On an ionizing bar's control panel, this part keeps four rubber keys in their seats and covers the joint round a display window.

Positions count from the leftmost key's centre, on a flat plastic flank:

- **Keys:** at 0, 17, 34 and 51 mm. Each button is 9.5 mm across, stands 1.5 mm proud and moves 0.75 mm inward. Its rim, 13 to 15 mm across, lies flush in a 15.4 mm seat.
- **Window:** 43 × 19 mm, flush, centred at 81.5 mm in a recess of 43.3 × 19.3 mm.
- **Seen through the window:** digits covering 22.2 × 10 mm, centred at 75.5 mm; two lamps and an infrared eye in a column at 98 mm, 6 mm apart.

The flank is flat for 11 mm above and below the centre line, from 16 mm to the left to 1,008 mm to the right. Operators wipe it clean, at 0 to 40 °C. Yearly need: 3,000.

A thin sheet stuck to the flank can hold the keys and cover the window's joint. I chose self-adhesive polyester film, 0.25 mm thick, which bears wiping and leaves the buttons 1.25 mm proud. A steel-rule die cuts the outline and all openings together.

The film is 294 × 21 mm with 1 mm corners. Its height leaves 0.5 mm of flat flank above and below, and laps the window's recess by about 0.85 mm on each long side.

The key holes are 10.1 mm, so a button has 0.3 mm of clearance all round, while the film still covers the whole 13 to 15 mm rim. Adhesive grips the flank between the seats and for 2.8 mm above and below them.

A 25 × 12.5 mm opening clears the digits by at least 1.2 mm a side. The lamps and the eye get 3 mm holes, which leave 3 mm of film between them and to the edge.

The part in build123d (millimetres):

```python
"""Overlay, seen from the front, with Y up and z = 0 on the adhesive face.

The origin is the film's centre, 133 mm to the right of the leftmost key's centre.
PANEL_X, KEY_X, DIGITS_X and LAMP_X count from the middle of the bar.
"""

from build123d import *

PLAY = 0.3
PANEL_X = -363
PANEL_LENGTH = 294
PANEL_HEIGHT = 21
FILM = 0.25
KEY_PITCH = 17
KEY_D = 9.5
KEY_X = [-496 + KEY_PITCH * i for i in range(4)]
DIGITS_X, DIGITS_SIZE = -420.5, (25, 12.5)
LAMP_X, LAMP_PITCH, LAMP_D = -398, 6, 3

with BuildPart() as overlay:
    with BuildSketch():
        RectangleRounded(PANEL_LENGTH, PANEL_HEIGHT, 1)
        with Locations(*[(x - PANEL_X, 0) for x in KEY_X]):
            Circle(KEY_D / 2 + PLAY, mode=Mode.SUBTRACT)
        with Locations((DIGITS_X - PANEL_X, 0)):
            RectangleRounded(*DIGITS_SIZE, 1, mode=Mode.SUBTRACT)
        with Locations((LAMP_X - PANEL_X, 0)), GridLocations(0, LAMP_PITCH, 1, 3):
            Circle(LAMP_D / 2, mode=Mode.SUBTRACT)
    extrude(amount=FILM)

result = overlay.part
```
